- Closes the electronics bay of a 150 g fighting robot and holds its battery down.
- Datum: middle of the opening's front edge, measured along the roof, which falls 12° to the rear.
- Opening: 69.6 mm long, 2.4 mm deep; half-width 36.3 mm in front, 40.9 at 43.5 mm, 41.3 from 46.5 mm on.
- M2 threaded inserts in the seat at (5, ±32.6) and (55.4, ±24.9).
- Battery box below, centred near 55 mm: 21.5 mm long inside, its front and rear walls open over the middle 34.5 mm of width.
- Two foam pads, 16 mm long and 10 mm wide, are glued under the lid near (55.5, ±10); they fill the 5 mm above the battery and press on it.
- Reach or see through it: switch screw (2.5 mm key) at (16.7, 19); 3 mm lamp at (31.7, 18.2); receiver lamps near (17.4, −29); warm motor controller near (22, 35).
- Load: battery pushes up with 10 N in a hard landing.
- Lid and body are separate prints and shrink differently.
- 5 a year.

The lid must be light yet stop a battery that pushes with 10 N. I print it in ABS, face down, so the outside is flat and all ribs grow upward.

The skin is 0.8 mm, stiffened by a 0.9 mm rim that fills the 2.4 mm seat, with 0.25 mm of play all round. Two cross beams, 0.9 mm thick and 6 mm deep, drop into the open middle of the battery box, one ahead of the pack and one behind. The rear screws hold the lid down, so each beam end takes 2.5 N. Where a beam steps up to 2.4 mm, 8 mm inside the screws, that is 20 N mm on 0.86 mm³, or 23 MPa, which ABS holds.

The countersunk screw holes are 2.6 mm for M2, because the two prints shrink by their own amounts. A 5 mm hole admits the key and a 4.2 mm hole the lamp. Three slots on each side show the receiver's lamps and vent the controller.

The model, in FreeCAD:

```python
"""Lid."""

import FreeCAD as App
import Part
from FreeCAD import Vector
from math import cos, radians, tan

CREASE_Z = 20
TOP_Z = 35
INNER_Y = 32
OUTER_Y = 37
CREASE_Y = 44.5
ROOF_X = 30.5
ROOF_SLOPE = 12
WALL = 1
COVER = 0.8
RIB = 0.9
GAP = 0.25
LAND = 0.8
SNUG = 0.15  # sets the rear screws' bosses just outside the battery box's inner width
TAIL_Y = 42.3
LID_END = 98.6
POD_END = 74
STAY_X = 94.5
M2_SINK = 4.5
LID_CLEAR = 2.6  # ISO 273 coarse for M2: lid and chassis are two prints, and each shrinks by its own amount
N20_Y = TAIL_Y - WALL
PACK = (20, 42, 10)
PACK_PLAY = 0.75
BOX_RETURN = 4.5
PACK_X, BOX_L, BOX_W = STAY_X - PACK_PLAY - PACK[0] / 2, PACK[0] + 2 * PACK_PLAY, PACK[1] + 2 * PACK_PLAY
LID_PAD_T = 10
LID_PAD_Y = 10
LID_LIP, LID_BEAM, KEY_HOLE, LAMP_HOLE, VENT_X, VENT_Y, VENT_L, VENT_W, VENT_PITCH = 2.4, 6, 5, 4.2, 52, 27, 20, 2, 4
POST_D = 6
LID_WEB = 1.2
LID_PACK = (PACK_X - ROOF_X) / cos(radians(ROOF_SLOPE)) + 1
LID_SCREWS = [(x, side * y) for x, y in ((5, INNER_Y + LID_WEB / 2), (LID_PACK, BOX_W / 2 + POST_D / 2 + SNUG)) for side in (-1, 1)]
SWITCH_SCREW_X = 2.8
BOARD_X = 44
BOARD_Y = 19
LAMP_AT = (17.5, -0.8)
DOWN = Vector(0, 0, -1)
WALL_LEAN = (CREASE_Y - OUTER_Y) / (TOP_Z - CREASE_Z)


def wall_y(z, inset=0):
    return OUTER_Y + (TOP_Z - z) * WALL_LEAN - inset * (1 + WALL_LEAN**2) ** 0.5


def roof_z(x):
    return TOP_Z - (x - ROOF_X) * tan(radians(ROOF_SLOPE))


def run(x):
    """How far down the roof x lies."""
    return (x - ROOF_X) / cos(radians(ROOF_SLOPE))


def polygon(points):
    return Part.Face(Part.makePolygon(points + points[:1]))


def lid_outline(gap=0):
    """The opening in the roof, or the lid that lies in it."""
    edge = [(run(ROOF_X) + gap, wall_y(TOP_Z - LAND, WALL)), (run(POD_END - WALL), wall_y(roof_z(POD_END) - LAND, WALL)), (run(POD_END + 2), N20_Y), (run(LID_END) - gap, N20_Y)]
    return polygon([Vector(x, gap - y, 0) for x, y in edge] + [Vector(x, y - gap, 0) for x, y in edge[::-1]])


def slot(x, y, length, width):
    """A slot along x, centred on (x, y)."""
    r = width / 2
    a, b = x - length / 2 + r, x + length / 2 - r
    return Part.Face(Part.Wire([
        Part.LineSegment(Vector(a, y - r, 0), Vector(b, y - r, 0)).toShape(),
        Part.Arc(Vector(b, y - r, 0), Vector(b + r, y, 0), Vector(b, y + r, 0)).toShape(),
        Part.LineSegment(Vector(b, y + r, 0), Vector(a, y + r, 0)).toShape(),
        Part.Arc(Vector(a, y + r, 0), Vector(a - r, y, 0), Vector(a, y - r, 0)).toShape(),
    ]))


length = BOX_L / cos(radians(ROOF_SLOPE)) + RIB
part = lid_outline(GAP).extrude(DOWN * LID_LIP)
part = part.cut(lid_outline(GAP + RIB).translated(DOWN * COVER).extrude(DOWN * LID_LIP))

# Over the battery: a deep beam ahead of it and one behind, tied by two ribs that lie on the box's ends and two that run along the foam pads
added = []
for side in (-1, 1):
    y = side * (BOX_W / 2 + RIB)
    added.append(Part.makeBox(length + RIB, 2 * RIB, LID_LIP, Vector(LID_PACK - (length + RIB) / 2, y - RIB, -LID_LIP)))
    y = side * (2 * (LID_PAD_Y + GAP) + LID_PAD_T + RIB) / 2
    added.append(Part.makeBox(length, RIB, LID_LIP, Vector(LID_PACK - length / 2, y - RIB / 2, -LID_LIP)))
end, free = BOX_W / 2, BOX_W / 2 - BOX_RETURN - 2 * GAP
profile = [(-end, 0), (-end, -LID_LIP), (-free, -LID_LIP), (1 - free, -LID_BEAM), (free - 1, -LID_BEAM), (free, -LID_LIP), (end, -LID_LIP), (end, 0)]
for way in (-1, 1):
    x = LID_PACK + way * length / 2 - RIB / 2
    added.append(polygon([Vector(x, y, z) for y, z in profile]).extrude(Vector(RIB, 0, 0)))
for x, y in LID_SCREWS:
    added.append(Part.makeCylinder(POST_D / 2, LID_LIP, Vector(x, y, 0), DOWN))
part = part.multiFuse(added).removeSplitter()

for x, y in LID_SCREWS:
    part = part.cut(Part.makeCylinder(LID_CLEAR / 2, LID_BEAM, Vector(x, y, 0), DOWN))
    part = part.cut(Part.makeCone(M2_SINK / 2, 0, M2_SINK / 2, Vector(x, y, 0), DOWN))

# Key hole over the switch, the power lamp's hole, and slots over the weapon controller and the receiver's lamps
part = part.cut(Part.makeCylinder(KEY_HOLE / 2, LID_BEAM, Vector(run(BOARD_X + SWITCH_SCREW_X), BOARD_Y, 0), DOWN))
part = part.cut(Part.makeCylinder(LAMP_HOLE / 2, LID_BEAM, Vector(run(BOARD_X + LAMP_AT[0]), BOARD_Y + LAMP_AT[1], 0), DOWN))
for y in (-VENT_Y, VENT_Y + VENT_PITCH):
    for i in (-1, 0, 1):
        part = part.cut(slot(run(VENT_X), y + i * VENT_PITCH, VENT_L, VENT_W).extrude(DOWN * COVER))

result = part.removeSplitter()
Part.show(result)
```
